This is the fixed housing of a hip reducer, 400 a year. Heights start at the output bearing's inboard face.

- Bearing: 66 mm outside, 8 wide. It rests on a plate in a 69 mm recess, 1 mm deep. The plate has ten M3 clearance holes on a 75 mm circle, equally spaced.
- Fixed gear ring: 60 mm across, its lower face at 26.9 mm, with twelve M3 clearance holes on a 54 mm circle. An O-ring, 47 × 1 mm, seals that face. A lid covers the ring from 30.1 mm up.
- Turning inside: a 58 mm magnet ring up to 15 mm, then a flexing cup 43 mm across.
- Room: 83 mm across; above 11 mm it must pass a 66.5 mm hole in a circuit board.

The gear puts 43 N m into the housing at the peak, and the bearing 19 N m of tilt. Grease must stay in.

The case holds bearing and gear ring on one axis and takes their torque to the plate. Everything but the screw holes is round, so it is turned from 6061 bar. The two seats face opposite ways; for the second side the case is held by its flange in bored soft jaws, to keep them in line.

The bearing seat is 65.99 mm, a light press, and 7.85 mm deep. The 8 mm ring stands 0.15 mm proud, so the screws clamp it against the plate.

The gear ring sits 3 mm deep in a 60.02 mm seat, on a web 7.4 mm thick. Its twelve M3 threads each carry 43 / 0.027 / 12 = 133 N at the peak. The web's 46 mm bore clears the cup. A 0.8 mm deep step squeezes the 1 mm O-ring by a fifth. The threads run through the web outside this O-ring, so their screws go in with thread locker, which keeps grease from creeping out along them.

An 81 mm flange takes ten M3 threads from the plate. Above it the body narrows to 65 mm to pass the board.

CAD program (build123d, mm):

```python
"""Gear case. Its z = 0 lies 4 mm inboard of the bearing's inboard face, where the brief's heights start."""

import math
from build123d import *

PLATE_T = 5
SPLINE_D = 60
SPLINE_BOLT_R = 27
CUP_Z = 9.5
CUP_L = 21.4
SPLINE_Z = CUP_Z + CUP_L
RACE_D = 66
RACE_W = 8
RACE_Z = 4
RACE_FIT = 0.01
NIP = 0.15  # the bearing's seat is this much shallower than the widest ring
CASE_FLANGE_D, CASE_FLANGE_TOP, CASE_PILOT_D, CASE_D, CASE_TOP, CASE_BOLT_R = 81, 13.5, 69, 65, SPLINE_Z + 3, 37.5
CASE_WEB = SPLINE_Z - 7.4
SEAL_SEAT = 49.2
SEAL_DEEP = 0.8
CASE_BOLTS = range(18, 360, 36)
SPLINE_BOLTS = range(0, 360, 30)
HUB_BORE = 45
CUT = Mode.SUBTRACT


def sin(angle):
    return math.sin(math.radians(angle))


def cos(angle):
    return math.cos(math.radians(angle))


def polar(radius, angles, x=0):
    return [(x + radius * cos(a), radius * sin(a)) for a in angles]


def rods(d, z0, z1, spots=((0, 0),), at=Location()):
    """Cylinders along z: bosses, or holes when they are cut."""
    return [at * Solid.make_cylinder(d / 2, abs(z1 - z0), Plane((x, y, min(z0, z1)))) for x, y in spots]


def turned(*profile):
    """A solid of revolution about z from (diameter, z) corners."""
    return Solid.revolve(Face(Wire.make_polygon([(d / 2, 0, z) for d, z in profile])), 360, Axis.Z)


CASE_FOOT = RACE_Z + NIP
CASE_OUT = [(CASE_PILOT_D - 0.04, CASE_FOOT), (CASE_PILOT_D - 0.04, PLATE_T + NIP), (CASE_FLANGE_D, PLATE_T + NIP), (CASE_FLANGE_D, CASE_FLANGE_TOP), (CASE_D, CASE_FLANGE_TOP), (CASE_D, CASE_TOP)]
CASE_BORE = [(SPLINE_D + 0.6, CASE_TOP), (SPLINE_D + 0.02, CASE_TOP - 0.3), (SPLINE_D + 0.02, SPLINE_Z), (SEAL_SEAT, SPLINE_Z), (SEAL_SEAT, SPLINE_Z - SEAL_DEEP), (HUB_BORE + 1, SPLINE_Z - SEAL_DEEP),
             (HUB_BORE + 1, CASE_WEB), (RACE_D - 4.5, CASE_WEB), (RACE_D - 4.5, RACE_Z + RACE_W), (RACE_D - RACE_FIT, RACE_Z + RACE_W), (RACE_D - RACE_FIT, CASE_FOOT + 0.3), (RACE_D + 0.6, CASE_FOOT)]

with BuildPart() as case:
    add(turned(*CASE_OUT, *CASE_BORE))
    add(rods(3, PLATE_T, CASE_FLANGE_TOP, polar(CASE_BOLT_R, CASE_BOLTS)) + rods(3, CASE_WEB, SPLINE_Z, polar(SPLINE_BOLT_R, SPLINE_BOLTS)), mode=CUT)

result = case.part
```
